The foot joins an upright, which holds one end of a travelling beam, to a carriage plate below; it takes 500 N down and 130 N m that tips it towards the beam. The datum is the middle of the upright's lower face, x towards the machine's middle and y towards the beam. The upright measures 300 x 20 mm, with M8 threads at x = ±40 and ±135 and 5 mm dowels at x = ±78. The carriage plate spans x = -138 to 2 and has M6 threads at x = -128, -68 and -8, in rows at y = -35 and 114. The beam fills y = 10 to 100 only 4 mm above the foot, and must be squared after it is mounted. A junction box is fitted after that, also 4 mm above the foot; it covers y = -122 to -10 from the outer end to x = -28. One machine takes one, so 100 are made a year.

With 4 mm under the beam, no screw there could be tightened. The foot therefore grows a toe to y = 128 that carries the far row out past the beam. The near row is tightened before the junction box covers two of its screws. It takes button heads, 3.3 mm high; a cap head's 6 mm would strike the box. The rows stand 149 mm apart, so 130 N m pulls with 870 N on three M6 screws, or about 290 N each. The toe is only as wide as the carriage plate needs and meets the main plate in a 10 mm radius.

The plate is 15 mm thick: the M8 heads sink 8.5 mm into the underside and still bear on 6.5 mm. Holes of 6.6 mm give the M6 screws ±0.3 mm of play, which squares the beam.

At 100 a year it is milled from 6061-T6 plate, then powder-coated with its seats masked.

CAD program (CadQuery, mm):

```python
"""Left beam foot. Its underside lies on z = 0, so the brief's datum, the upright's lower face, is at z = 15."""

import cadquery as cq

CLEAR = {3: 3.4, 4: 4.5, 5: 5.5, 6: 6.6, 8: 9}
COUNTERBORE = {3: 6.5, 4: 7.5, 5: 9, 6: 11, 8: 14}
DOWEL_L = 12
DOWEL_SLIP = 5.1
BEARER_X = 660
BEAM_FOOT = (300, 130, 15)
BEAM_END = 1484 / 2
UPRIGHT_X = BEAM_END - BEAM_FOOT[0] / 2
FOOT_SCREW_X, FOOT_SCREW_Y, UPRIGHT_SCREWS, UPRIGHT_DOWELS = (-60, 0, 60), (-35, 114), (-135, -40, 40, 135), (-78, 78)
FOOT_TOE = (-7, 128)  # it carries the far row of screws out from under the beam

side = -1

(long, wide, thick), (instep, toe) = BEAM_FOOT, FOOT_TOE
rim = [(-long / 2, -wide / 2), (long / 2, -wide / 2), (long / 2, toe), (instep, toe), (instep, wide / 2), (-long / 2, wide / 2)]
foot = (
    cq.Workplane("XY")
    .polyline([(side * x, y) for x, y in rim])
    .close()
    .extrude(thick)
    .edges(cq.selectors.NearestToPointSelector((side * instep, wide / 2, thick / 2)))
    .fillet(10)
    .edges("|Z and (<X or >X or >Y)")
    .fillet(1)
)

foot_screws = (
    cq.Workplane("XY")
    .pushPoints([(x + side * (BEARER_X - UPRIGHT_X), y) for x in FOOT_SCREW_X for y in FOOT_SCREW_Y])
    .circle(CLEAR[6] / 2)  # the play squares the beam
    .extrude(thick)
)
foot = foot.cut(foot_screws)

foot = (
    foot.faces("<Z")
    .workplane(origin=(0, 0, 0))
    .pushPoints([(x, 0) for x in UPRIGHT_SCREWS])
    .cboreHole(CLEAR[8], COUNTERBORE[8], 8.5)
)

# Blind holes that slip over a dowel's other half and keep it captive.
pocket_floor = thick - (DOWEL_L / 2 + 1)
dowel_pocket = (
    cq.Workplane("XZ")
    .polyline([
        (0, thick),
        (DOWEL_SLIP / 2, thick),
        (DOWEL_SLIP / 2, pocket_floor),
        (0, pocket_floor - 0.3 * DOWEL_SLIP),  # the drill's point
    ])
    .close()
    .revolve(360, (0, 0), (0, 1))
)
for x in UPRIGHT_DOWELS:
    foot = foot.cut(dowel_pocket.translate((x, 0, 0)))

result = foot
```
